When a child turns the hand of a prosthetic arm, it should click into place every 30 degrees. This piece makes the click; a separate bolt does the locking.

The datum is the flat end of the hand's stub, on the wrist's axis:

- The ABS stub is 14.5 mm across. Its bore is 10.2 mm at the end and 8 mm further in. Twelve V grooves, 1 mm deep, run out across its end, with flanks at 42 degrees to it.
- The housing's bore is 14.9 mm. Two slots, 3.2 mm wide and opposite each other, reach 19.4 mm across and keep the piece from turning. Wherever the bolt can lock the hand, two of the grooves are in line with them.
- Behind it sits a coil spring, 13.6 mm outside, of 1 mm wire. Its far end rests 10 mm behind the datum. At a length of 7.4 mm it pushes with 7.4 N, and it gains 2.5 N per mm.
- It may move back 1.2 mm.
- Cables and their plugs pass through the middle.
- Turning should take 0.05 to 0.15 N m.

Yearly need: 100.

The piece rubs on ABS at every turn, so I choose PA12, which slides well on it. Powder printing makes the small ridges and keys in one go, without supports.

A disc 14.5 mm across and 2.4 mm thick carries six ridges. Six are enough, since the grooves stand every 30 degrees. They are 0.95 mm high with the grooves' own 42-degree flanks, and their tips are blunted so that they seat on the flanks and not on the bottom. They clear the grooves within the 1.2 mm of travel.

The ridges stand 0.75 mm deep in the grooves, so at the crest the spring gives 9.3 N. With a friction of 0.2 and a mean radius of 6 mm, the ridges alone take 9.3 × tan 53° × 6 = 74 N mm. The keys rub in their slots with the same friction, about 8.5 mm from the axis, and raise the torque to 74 / (1 − 0.2 × tan 53° × 6 / 8.5) = 91 N mm, inside the range.

Two keys, 3 mm thick and 19 mm across both, run in the slots. An 11.2 mm pilot centres the spring, and the 8 mm bore continues the stub's.

The model, in CadQuery:

```python
"""Detent ring. X runs along the wrist's axis toward the hand; the datum, the flat end of the stub (here the spigot), lies at X = -24."""

import math
import cadquery as cq

PLAY = 0.2  # between printed pieces that slide together
SPIGOT_D = 14.5
SPIGOT_L = 24
WRIST_BORE = 8
DETENT_RIDGES = 6
DETENT_DEEP = 1
DETENT_FLANK = 42
DETENT_BLUNT = 0.25
DETENT_T = 2.4
DETENT_KEY = (19, 3)
DETENT_PILOT = (11.2, 2.5)  # the spring sits on it: diameter, length
DETENT_FITTED = 7.4
DETENT_FACE = -SPIGOT_L - PLAY
DETENT_SEAT = DETENT_FACE - DETENT_T - DETENT_FITTED
BOLT_LEAD = 0.4


def across(x):
    """A workplane square to the wrist's axis, facing the hand."""
    return cq.Workplane("YZ", origin=(x, 0, 0))


def detent_ridges(count, blunt):
    """Wedges that run out from the wrist's axis and point toward +X."""
    apex, spread = DETENT_DEEP - SPIGOT_L, 1 / math.tan(math.radians(DETENT_FLANK))
    foot = apex - DETENT_FACE
    section = [(DETENT_FACE, -foot * spread), (apex - blunt, -blunt * spread), (apex - blunt, blunt * spread), (DETENT_FACE, foot * spread)]
    wedge = (
        cq.Workplane("XY", origin=(0, 0, WRIST_BORE / 2 - 0.5))
        .polyline(section)
        .close()
        .extrude((SPIGOT_D - WRIST_BORE) / 2 + 1)
    )
    return [wedge.rotate((0, 0, 0), (1, 0, 0), 360 * k / count) for k in range(count)]


back = DETENT_FACE - DETENT_T

ring = across(back).rect(2 * SPIGOT_D, 2 * SPIGOT_D).extrude(DETENT_T)
for ridge in detent_ridges(DETENT_RIDGES, DETENT_BLUNT):
    ring = ring.union(ridge)

result = (
    ring.intersect(across(back).circle(SPIGOT_D / 2).extrude(-back))
    .union(across(back).rect(*DETENT_KEY).extrude(DETENT_T))
    .union(across(back).circle(DETENT_PILOT[0] / 2).extrude(-DETENT_PILOT[1]))
    .cut(across(DETENT_SEAT).circle(WRIST_BORE / 2).extrude(-DETENT_SEAT))
    .faces("<X")
    .edges()
    .chamfer(BOLT_LEAD)
)
```
